Turning this part by spanner closes a four-jaw collet on a 7.94 mm stirring shaft. Lengths run back from the jaws' tips.

- Jaws: 11 mm outside. Over their last 2.5 mm they taper to 9.7 mm, at 15° to the axis.
- Collet thread: 1/2-20 (12.7 mm, 1.27 mm pitch), from 13 to 30.5 mm.
- The collet's own spanner flats begin at 32.5 mm, and must stay free for a second spanner.
- Travel: up to a quarter turn, 0.32 mm, after the jaws are touched. Slackened, it must let them spring open, and it must come right off.
- Tightening torque: up to 3 N m.
- The stirring shaft passes through it, and should be held by the jaws alone.
- It spins at up to 1,750 rpm, so it must run true.
- It gets wiped with 70% ethanol.
- One per stirrer, 3,000 a year.

The jaws need an even push inward from all sides, which an inner cone on a thread gives. I turn the nut from 5/8 inch hexagon bar in free-cutting steel, so that the spanner flats come with the bar, and nickel-plate it. Cone and thread are cut in one chucking. If they were out of line, the jaws would close off centre.

The thread is 17 mm deep, and more than 13 mm of it engages. At 3 N m it pulls with about 3 / (0.2 x 0.0127) = 1.2 kN. The wall over the thread is 1.6 mm at the flats and 1.3 mm where the thread runs on into the nose.

Ahead of the thread, an 11.4 mm bore clears the jaws by 0.2 mm. The cone matches their 15° and narrows to 8.4 mm. It runs 2.4 mm past the jaws' tips, ample for 0.32 mm of travel. The 8.4 mm mouth clears the stirring shaft by 0.23 mm, so only the jaws hold it.

The hexagon is 14 mm long, and a round, slightly tapered nose follows it.

The part in FreeCAD (millimetres):

```python
"""Chuck nut.

Z runs from the threaded end to the nose. The jaws' tips are at Z = 27.5 when the cones first touch.
CONE_Z and NUT_Z are measured along the collet from its back end, 44 mm behind the jaws' tips.
"""

from math import cos, radians, tan

import FreeCAD as App
import Part
from FreeCAD import Vector

CHUCK_AF = 15.875
THREAD_D = 12.7
JAW_D = 11
CONE_Z = 41.5
CONE_ANGLE = 15
NUT_Z, NUT_HEX, NUT_L, NOSE_D, NOSE_TIP, NOSE_R = 16.5, 14, 31.5, 15.6, 14, 1.5
NUT_BORE, NUT_THREAD, NUT_MOUTH, NUT_LEAD = 11.4, 17, 8.4, 0.5


def turned(points):
    """Solid of revolution about Z from (radius, z) points."""
    outline = [Vector(r, 0, z) for r, z in points]
    face = Part.Face(Part.makePolygon(outline + outline[:1]))
    return face.revolve(Vector(0, 0, 0), Vector(0, 0, 1), 360)


def hexagon(across_flats, height):
    """Hexagon with a flat toward +Y and its corners turned off at 30 degrees."""
    flat, corner = across_flats / 2, 0.6 * across_flats
    rise = (corner - flat) * tan(radians(30))
    radius = flat / cos(radians(30))
    corners = [App.Rotation(Vector(0, 0, 1), 60 * i).multVec(Vector(radius, 0, 0)) for i in range(6)]
    bar = Part.Face(Part.makePolygon(corners + corners[:1])).extrude(Vector(0, 0, height))
    return bar.common(turned([(0, 0), (flat - 0.1, 0), (corner - 0.1, rise), (corner - 0.1, height - rise),
                              (flat - 0.1, height), (0, height)]))


def nut_cone_z(d):
    return CONE_Z - NUT_Z + (JAW_D - d) / 2 / tan(radians(CONE_ANGLE))


nose = Part.makeCone(NOSE_D / 2, NOSE_TIP / 2, NUT_L - NUT_HEX, Vector(0, 0, NUT_HEX))
nose = nose.makeFillet(NOSE_R, [e for e in nose.Edges if e.BoundBox.ZMin > NUT_L - 0.01])
nut = hexagon(CHUCK_AF, NUT_HEX).fuse(nose).removeSplitter()

bore = turned([(0, 0), (THREAD_D / 2, 0), (THREAD_D / 2, NUT_THREAD), (NUT_BORE / 2, NUT_THREAD), (NUT_BORE / 2, nut_cone_z(NUT_BORE)),
               (NUT_MOUTH / 2, nut_cone_z(NUT_MOUTH)), (NUT_MOUTH / 2, NUT_L - NUT_LEAD), (NUT_MOUTH / 2 + NUT_LEAD, NUT_L), (0, NUT_L)])

result = nut.cut(bore)
Part.show(result)
```
